A grill cart's wheel is to be made of two identical halves, joined face to face. Design the half: four per cart, 120,000 a year.

The datum is the joint plane, square to the axle.

- The axle is a fixed steel bar, 10 in diameter, 80 above the ground.
- On one side of the wheel is a steel spacer, 14 across; on the other a washer, 16 across. They stand 37 apart, and the wheel must spin between them with a little end play.
- The leg is 6 beyond the spacer's wheel end, so apart from the hub nothing may bulge far towards it.

The wheel carries up to 400 N standing still and about 110 N when rolled over paving. Both sides are seen and should look finished. It stays outdoors in sun, frost and rain, with no greasing.

Polypropylene runs on steel without grease and stands wet. Plain grades turn brittle in sun and frost, so it must be an impact copolymer, stabilised against UV with carbon black. At 120,000 a year, injection moulding is the obvious process. The half is a shell 160 across and 18 deep with walls of about 2.5, cored from the joint side so that the seen face is closed.

Six pockets sink 12.5 into that face. Their floors reach the joint plane and meet those of the other half, and an ultrasonic horn reaches in to spot weld them. Three pockets have an 11 mm hole.

Two pegs and two sockets, 58 from the centre, line the halves up. They are placed so that the part fits a copy of itself turned over.

The hub stops 0.5 short of the joint and takes no weld, so its bore stays as moulded. That bore widens from 10.3 at the outside to 10.7 at the joint, for the core pin. Under 400 N the bearing pressure averages 400 / (10 × 35) = 1.1 MPa. Only the hub stands out to the full 18 near the axle, giving the spacer and washer a flat to run on.

The model, in FreeCAD:

```python
"""Wheel half."""

import FreeCAD as App
import Part
from FreeCAD import Vector
from math import asin, cos, degrees, hypot, radians, sin, tan

WHEEL_R, WHEEL_W, TYRE_R, TYRE_ROUND, HUB_R = 80, 36, 68, 7, 15
FACE_Z, BEAD_R, BEAD_H = 15, (61, 66.5), 0.6
WHEEL_WALL, DRAFT, WHEEL_BORE = 2.5, 0.3, (10.3, 10.7)
HUB_GAP, PEG_R, PEG_D, PEG_L = 1, 58, 3.5, 4
POCKETS, POCKET_R, POCKET_ARC, POCKET_DRAFT = 6, (17, 53), 30, 5
EYELETS = 3
EYELET_R = 34
EYELET_D = 11

AXLE, UP = Vector(0, 0, 0), Vector(0, 0, 1)


def polar(radius, angle, z=0):
    """A point from its radius, angle in degrees and height."""
    return Vector(radius * cos(radians(angle)), radius * sin(radians(angle)), z)


def sector(inner, outer, arc, corner, depth, margin=0):
    """Part of a ring about +x, with rounded corners, grown by a margin all round.

    It goes down from the wheel face and narrows by the pocket draft.
    """
    low = FACE_Z - depth
    low_margin = margin - depth * tan(radians(POCKET_DRAFT))
    # The corners keep their centres at every height
    near, far = inner + corner, outer - corner
    a = arc / 2 - degrees(asin(corner / near))
    b = arc / 2 - degrees(asin(corner / far))
    square = arc / 2 + 90

    def slant(centre, radius, angle, grow=1):
        return Part.LineSegment(
            centre + polar(radius + grow * margin, angle, FACE_Z),
            centre + polar(radius + grow * low_margin, angle, low),
        ).toShape()

    faces = []
    for centre, radius, grow, start, end in (
        (AXLE, inner, -1, -a, a),
        (AXLE, outer, 1, -b, b),
        (polar(near, a), corner, 1, square, 180 + a),
        (polar(near, -a), corner, 1, 180 - a, 360 - square),
        (polar(far, b), corner, 1, b, square),
        (polar(far, -b), corner, 1, -square, -b),
    ):
        faces.append(slant(centre, radius, start, grow).revolve(centre, UP, end - start))
    for s in (1, -1):
        start, end = polar(near, s * a), polar(far, s * b)
        faces.append(slant(start, corner, s * square).extrude(end - start))

    caps = []
    for z in (FACE_Z, low):
        outline = [e for f in faces for e in f.Edges if abs(e.CenterOfMass.z - z) < 0.01]
        caps.append(Part.Face(Part.Wire(Part.sortEdges(outline)[0])))
    return Part.Solid(Part.Shell(faces + caps))


def turned(*outline):
    """A round piece from its (radius, z) outline."""
    points = [Vector(r, 0, z) for r, z in outline]
    return Part.Face(Part.makePolygon(points + points[:1])).revolve(AXLE, UP, 360)


def rings(shape, inner, outer):
    """The circular edges between two radii, without those at the bottom."""
    return [
        e for e in shape.Edges
        if isinstance(e.Curve, Part.Circle) and e.CenterOfMass.z > 1 and inner < e.Curve.Radius < outer
    ]


def around(piece, radius, count, start=0):
    """Copies of a piece, evenly spaced about the axle."""
    piece = piece.translated(Vector(radius, 0, 0))
    return [piece.rotated(AXLE, UP, start + i * 360 / count) for i in range(count)]


# The wheel is alike on both faces: two shells, lined up by pegs and spot welded through the pocket floors.
# Their hubs stop short of each other and take no weld, so the bore stays as moulded
w, side, (bead_in, bead_out) = WHEEL_WALL, WHEEL_W / 2, BEAD_R
(bore, mouth), peg, skin = (d / 2 for d in WHEEL_BORE), PEG_D / 2, FACE_Z - w

pocket = sector(*POCKET_R, POCKET_ARC, 2, skin)
pocket = pocket.makeFillet(0.8, [e for e in pocket.Edges if abs(e.CenterOfMass.z - (FACE_Z - skin)) < 0.01])
pocket_wall = sector(*POCKET_R, POCKET_ARC, 2, FACE_Z, w)

hollow = turned(
    (mouth + w - DRAFT, 0), (WHEEL_R - w, 0), (WHEEL_R - w - DRAFT, side - w), (TYRE_R + w, side - w),
    (TYRE_R + w - 1, skin), (HUB_R - 3, skin), (HUB_R - 4, side - w), (mouth + w, side - w),
)
hollow = hollow.makeFillet(1, rings(hollow, 0, WHEEL_R - 2 * w))
hollow = hollow.makeFillet(TYRE_ROUND - w, rings(hollow, WHEEL_R - 2 * w, WHEEL_R))
coring = hollow.cut(around(pocket_wall, 0, POCKETS))
# The edges where the pocket walls meet the skin, without the full circles about the axle
coring = coring.makeFillet(0.8, [
    e for e in coring.Edges
    if abs(e.CenterOfMass.z - skin) < 0.01 and hypot(e.CenterOfMass.x, e.CenterOfMass.y) > HUB_R - 3
])

section = [
    (mouth, 0), (WHEEL_R, 0), (WHEEL_R - DRAFT, side), (TYRE_R + 1, side), (TYRE_R, FACE_Z), (bead_out, FACE_Z),
    (bead_out - BEAD_H, FACE_Z + BEAD_H), (bead_in + BEAD_H, FACE_Z + BEAD_H), (bead_in, FACE_Z),
    (HUB_R, FACE_Z), (HUB_R - 3, side), (bore, side),
]
half = turned(*section)
half = half.makeFillet(TYRE_ROUND, rings(half, WHEEL_R - 2 * w, WHEEL_R))
half = half.cut(coring).cut(around(pocket, 0, POCKETS))

eyelets = around(Part.makeCylinder(EYELET_D / 2, 2 * skin, Vector(0, 0, -skin)), EYELET_R, EYELETS)
hub_gap = Part.makeCylinder(mouth + w + 0.5, HUB_GAP, Vector(0, 0, -HUB_GAP / 2))
half = half.cut(eyelets).cut(hub_gap)

pin = turned((0, -PEG_L), (peg - DRAFT, -PEG_L), (peg, 0), (peg + DRAFT / 2, skin), (0, skin))
socket = turned((peg + 0.1, 0), (peg + w / 2, 0), (peg + w / 2 + DRAFT / 2, skin), (peg + 0.1 - DRAFT / 2, skin))
half = half.fuse(around(pin, PEG_R, 2, 180 / POCKETS)).fuse(around(socket, PEG_R, 2, -180 / POCKETS))

result = half
Part.show(result)
```
